A flat steel link, 2.28 mm thick, slides 11 mm back and forth along the outside of a breaker's side plate to release its latch, and two of these parts carry and guide it. The plate is 4.76 mm thick with a 6 mm hole for each; from its outer face the link's inner side lies 5.7 mm out, and each of the link's two slots is 8.1 mm wide. The link transmits only about 60 N along its length, but it must never jam or come off; an opening spring passes 26 mm out from the plate, and 800 parts are needed a year.

The link must be kept at one distance from the plate and still slide freely, so the stud is a stepped pin, turned in one piece from free-cutting steel and zinc-plated.

Its root is 6.03 mm in diameter and is pressed into the plate's 6 mm hole over the full 4.76 mm. Next comes a 12.7 mm collar, 5.6 mm long. It seats on the plate, which sets the depth of pressing, and its other face carries the link. The collar overlaps the 8.1 mm slot by 2.3 mm on each side, so the link cannot slip over it.

The guiding part is 7.95 mm in diameter, 0.15 mm less than the slot. It is 2.5 mm long up to a groove for a 6 mm retaining clip, which leaves the 2.28 mm link about 0.2 mm of play between collar and clip.

The stud ends 10.5 mm outside the plate, well short of the spring.

The model, in OpenSCAD:

```openscad
// Link stud. It points outward along z from the plate's inner face, z = 0; the plate's outer face is at z = MECH_T.

$fn = 96;

GA13 = 2.28;
PLATE_3 = 4.76;
// off a running shaft, onto a pressed pin, beside a lever
RUN = 0.05;
TIGHT = 0.03;
PLAY = 0.3;
MECH_IN = 44;
MECH_T = PLATE_3;
MECH_OUT = MECH_IN + MECH_T;
LEVER_X = MECH_OUT + 2 * PLAY;
TRIP_LINK_X = LEVER_X + PLATE_3 + PLAY;
LINK_STUD_D = 8;
POST_D = 6;

// A turned piece along z: [diameter, z where it ends], with both ends chamfered.
module steps(start, lengths, lead = 0.4) {
    n = len(lengths);
    points = [
        for (i = [0 : n - 1])
            for (z = [i == 0 ? start : lengths[i - 1][1], lengths[i][1]])
                [lengths[i][0] / 2, z]
    ];
    first = lengths[0][0] / 2;
    last = lengths[n - 1][0] / 2;
    end = lengths[n - 1][1];

    rotate_extrude()
        polygon(concat(
            [[0, start], [first - lead, start], [first, start + lead]],
            [for (i = [1 : len(points) - 2]) points[i]],
            [[last, end - lead], [last - lead, end], [0, end]]
        ));
}

LINK_CLIP_X = TRIP_LINK_X + GA13 + 0.1;

groove = LINK_CLIP_X - MECH_IN;
d = LINK_STUD_D - RUN;

steps(0, [
    [POST_D + TIGHT, MECH_T],
    [12.7, TRIP_LINK_X - 0.1 - MECH_IN],
    [d, groove],
    [6, groove + 0.75],
    [d, groove + 2.5]
]);
```
